We need 2,400 parts a year to close the ball circuits in a nut on a 12 mm screw of 5 mm left-hand lead: after one turn, each lifts the 2.5 mm balls over the crest and back one lead, in both directions. With x along the screw, z outwards from its axis and the crossing at x = y = 0, each sits in a 14 x 18.6 mm pocket with R2.5 corners, centred at x = 1, floor at z = 8, and reaches the 12.5 mm nut bore through an 11.6 x 6 mm round-ended slot, centred on the crossing, turned 112° from x towards y. M2 threads lie at (5.2, 4.6) and (-3.2, -4.6), a load plate may lie at z = 10, and the balls, on a 6.15 mm path radius, pass greased and unloaded at up to 3,000 rpm and 0 to 50 °C.

Only 4 mm lies between the screw's crest and the load plate, so the balls must pass as low as they can. An S-shaped channel lifts their centres from 6.15 to 7.3 mm. Their undersides then run at 7.3 - 1.25 = 6.05 mm, 0.05 mm over the crest. The channel is 2.9 mm wide, which leaves 0.2 mm on each side of a ball.

Above it, the roof is 9.5 - 8.75 = 0.75 mm thick, and the top stays 0.5 mm below the load plate. Two M2 screws hold the part, their low heads sunk in 3.8 mm counterbores to end at that same 9.5 mm.

I die cast it in zinc, as the channel is open towards the screw, along the pull, and needs no slide. If it only followed the balls, though, the inside wall of each of its two bends would lean under by about 0.05 mm just above the nut bore, near (-0.3, 3.7) and (0.3, -3.7), and catch on the core. A straight mouth, cut from the screw's side up to z = 6, therefore opens both walls there, by up to 0.09 mm, so that they draft 1° towards the screw. The plate has 2° of draft and the plug 1°. The plug's 0.08 mm of play at the pocket floor keeps the channel in line with the groove. The casting is nickel-chrome plated.

The part in CadQuery (millimetres):

```python
"""Deflector."""

from math import cos, radians, sin
import cadquery as cq

LEAD = 5
BALL_R = 6.15
BLOCK_L = 51
BLOCK_TOP = 10
PAD_Y = 9.3
PAD_H = 0.5
NUT_D = 12.5
CAP_X = BLOCK_L / 2
CIRCUITS = [(3.5 * LEAD, 0), (LEAD, 180)]  # place along the block and side
LIFT = 1.15
LIFT_FROM = 46
LIFT_TO = 14
SHIFT_ARC = 44
CHANNEL_R = 1.45
POCKET_L, POCKET_Z, POCKET_R = 14, 8, 2.5
POCKET_X = CAP_X - POCKET_L / 2 - CIRCUITS[0][0]  # from the channel; the upper pocket opens to the end cap
WINDOW_L, WINDOW_W, WINDOW_TURN, PLUG_PLAY = 11.6, 6, 112, 0.16
PLATE_HOLES = [(POCKET_X + way * 4.2, way * 4.6) for way in (-1, 1)]
PLATE_EDGE, PLATE_SEAT = 0.8, 0.6
MOUTH_L, MOUTH_W, MOUTH_TOP, MOUTH_TURN = 8, 2.88, 6, 117  # length and width at the plug's end


def circuit(angle):
    """Ball centre in one nut circuit, by its angle from the deflector, which lifts it over the crest."""
    rise = min(max((LIFT_FROM - abs(angle)) / (LIFT_FROM - LIFT_TO), 0), 1)
    radius = BALL_R + LIFT * sin(radians(90 * rise)) ** 2
    back = sin(radians(90 * min(max(angle / SHIFT_ARC, -1), 1))) / 2
    return cq.Vector(LEAD * (angle / 360 - back), radius * sin(radians(angle)), radius * cos(radians(angle)))


def channel_section(at, way):
    """Channel outline across the ball path, round at the roof and open below."""
    return (
        cq.Workplane(cq.Plane(at, cq.Vector(0, 0, 1).cross(way), way))
        .moveTo(CHANNEL_R, 0)
        .threePointArc((0, CHANNEL_R), (-CHANNEL_R, 0))
        .lineTo(-CHANNEL_R - 0.1, -1.8)
        .lineTo(CHANNEL_R + 0.1, -1.8)
        .close()
        .val()
    )


path = cq.Edge.makeSpline([circuit(a) for a in range(-72, 73, 4)])
half, top = PAD_Y - 0.2, BLOCK_TOP - PAD_H

outline = cq.Sketch().rect(POCKET_L - 0.4, 2 * half).vertices().fillet(POCKET_R)
crown = (
    cq.Workplane("YZ")
    .moveTo(-PAD_Y, POCKET_Z + PLATE_EDGE)
    .threePointArc((0, top), (PAD_Y, POCKET_Z + PLATE_EDGE))
    .lineTo(PAD_Y, 0)
    .lineTo(-PAD_Y, 0)
    .close()
    .extrude(POCKET_L, both=True)
)
plug = (
    cq.Workplane("XY", origin=(0, 0, POCKET_Z))
    .slot2D(WINDOW_L - PLUG_PLAY, WINDOW_W - PLUG_PLAY, WINDOW_TURN)
    .extrude(-POCKET_Z / 2, taper=1)
)
nut = cq.Workplane("YZ").circle(NUT_D / 2).extrude(POCKET_L / 2, both=True)
channel = cq.Solid.makeLoft(
    [channel_section(path.positionAt(k / 24), path.tangentAt(k / 24)) for k in range(25)]
)
# drafts the inside walls of the channel's bends, which would else lean under and catch on the die's core
mouth = (
    cq.Workplane("XY", origin=(0, 0, POCKET_Z / 2))
    .transformed(rotate=(0, 0, MOUTH_TURN))
    .rect(MOUTH_L, MOUTH_W)
    .extrude(MOUTH_TOP - POCKET_Z / 2, taper=1)
)

deflector = (
    cq.Workplane("XY", origin=(POCKET_X, 0, POCKET_Z))
    .placeSketch(outline)
    .extrude(top, taper=2)
    .intersect(crown)
    .union(plug)
    .cut(nut)
    .cut(cq.Workplane(obj=channel))
    .cut(mouth)
    .copyWorkplane(cq.Workplane("XY", origin=(0, 0, top)))
    .pushPoints(PLATE_HOLES)
    .cboreHole(2.2, 3.8, top - POCKET_Z - PLATE_SEAT)
)

result = deflector
```
